- One fixed pin on which two stacked knives of a tree shear swing by 60°.
- Datum: underside of the floor plate, heights upward.
- Lower support: 55 mm bore from 0 to 27 mm, with a 65 mm pocket below it down to −10 mm. Nothing may stand out of the pocket, since it slides on the ground.
- Upper support: 55 mm bore from 149 to 171 mm, then a 5 mm lip with a 45.5 mm hole. A KM 9 slotted nut (M45 × 1.5, 10 mm thick) sits on the lip, set with threadlocker.
- Knife hubs: hard 55 mm bores from 30 to 87 mm and from 89 to 146 mm. Both need grease, which can only be supplied from below through a 1/4 inch nipple.
- Each knife pushes up to 132 kN forward. Side forces of about 130 kN oppose each other.
- The pin goes in from below and must not turn.
- Quantity: 80 a year.

Both knives push forward together. With the supports' middles about 146 mm apart, the pin bends under 132 kN × 44 mm = 5.8 kNm. The opposing side forces bring this to about 6.3 kNm, or some 385 MPa in a 55 mm section. That calls for tempered 42CrMo4. The hard hubs slide on it, so it is turned, induction hardened and ground, with a rounded relief under the head for the wheel.

The shank is 54.92 mm. It ends in a shoulder 172 mm above the head, and the nut clamps the 5 mm lip against that shoulder, which keeps the pin from turning. The 64 × 8 mm head then hangs 1 mm clear of its seat and inside the pocket.

Grease enters through a 24 mm recess in the head, so the nipple is sheltered. An 11.8 mm way runs up the middle, and two 4 mm cross holes open 53 and 106 mm above the head, one in each hub.

Two 6 mm holes in the head take a face spanner while the nut is tightened.

The part in CadQuery (millimetres):

```python
"""Knife pin. z = 0 is the head's upper face, 1 mm below the underside of the floor plate."""

import math
import cadquery as cq

PLAY = 0.08  # off a pin, in its bore
LEAD = 0.5  # lead-in of a bore
BOX_H = 176
KNIFE_PIN_D, KNIFE_HEAD_D, KNIFE_HEAD_T, KNIFE_THREAD = 55, 64, 8, (45, 1.5, 16.5)
BOSS_OUT = 10
BOSS_LIP = 5
KNIFE_PIN_Z = KNIFE_HEAD_T + 1 - BOSS_OUT
NIPPLE_RECESS = (24, 14)
GREASE_WAY = (11.8, 108)
GREASE_OUT = (55, 108)
SPANNER_PITCH, SPANNER_HOLE = 44, 6  # a face spanner holds the knife pin against its nut
G14_D = 13.16
RELIEF_D = KNIFE_PIN_D - 1.2


def turned(profile):
    """A turned piece from its half section: corners (diameter, z)."""
    return cq.Workplane("XZ").polyline([(d / 2, z) for d, z in profile]).close().revolve()


def pin_head(d, head, thick):
    """A head below z = 0, and the relief for the grinding wheel under it."""
    return [(head - 3, -thick), (head, 1.5 - thick), (head, 0), (RELIEF_D, 0), (RELIEF_D, 2), (d - PLAY, 2)]


def thread_end(d, shoulder, size, pitch, length, collar):
    """A shoulder, a collar that centres plate or washer, a relief and the thread."""
    root, relief = round(size - 1.4 * pitch, 1), math.ceil(1.5 * pitch)
    return [
        (d - PLAY, shoulder - 1),
        (d - PLAY - 2, shoulder),
        (size, shoulder),
        (size, shoulder + collar),
        (root, shoulder + collar),
        (root, shoulder + collar + relief),
        (size, shoulder + collar + relief),
        (size, shoulder + length - pitch),
        (size - 2 * pitch, shoulder + length),
        (0, shoulder + length),
    ]


floor = NIPPLE_RECESS[1] - KNIFE_HEAD_T
way, end = GREASE_WAY[0], GREASE_WAY[1] + 2

pin = turned([
    (0, end + 0.3 * way),
    (way, end),
    (way, floor + 12),
    (G14_D, floor + 12),
    (G14_D, floor),
    (NIPPLE_RECESS[0], floor),
    (NIPPLE_RECESS[0], LEAD - KNIFE_HEAD_T),
    (NIPPLE_RECESS[0] + 2 * LEAD, -KNIFE_HEAD_T),
    *pin_head(KNIFE_PIN_D, KNIFE_HEAD_D, KNIFE_HEAD_T),
    *thread_end(KNIFE_PIN_D, BOX_H - BOSS_LIP - KNIFE_PIN_Z, *KNIFE_THREAD, BOSS_LIP - 3),
])

# The rounded relief for the grinding wheel
pin = (
    pin.edges("%CIRCLE")
    .filter(lambda e: abs(e.radius() - RELIEF_D / 2) < 0.01)
    .fillet(0.5)
)

# to each hub
grease_holes = (
    cq.Workplane("XZ", origin=(0, -KNIFE_PIN_D / 2, 0))
    .pushPoints([(0, z - 2) for z in GREASE_OUT])
    .circle(2)
    .extrude(-KNIFE_PIN_D / 2)
)
pin = pin.cut(grease_holes)

spanner_hole = turned([
    (0, 0),
    (SPANNER_HOLE + 2 * LEAD, 0),
    (SPANNER_HOLE, LEAD),
    (SPANNER_HOLE, SPANNER_HOLE),
    (0, 1.3 * SPANNER_HOLE),
])
for x in (-SPANNER_PITCH / 2, SPANNER_PITCH / 2):
    pin = pin.cut(spanner_hole.translate((x, 0, -KNIFE_HEAD_T)))

result = pin
```
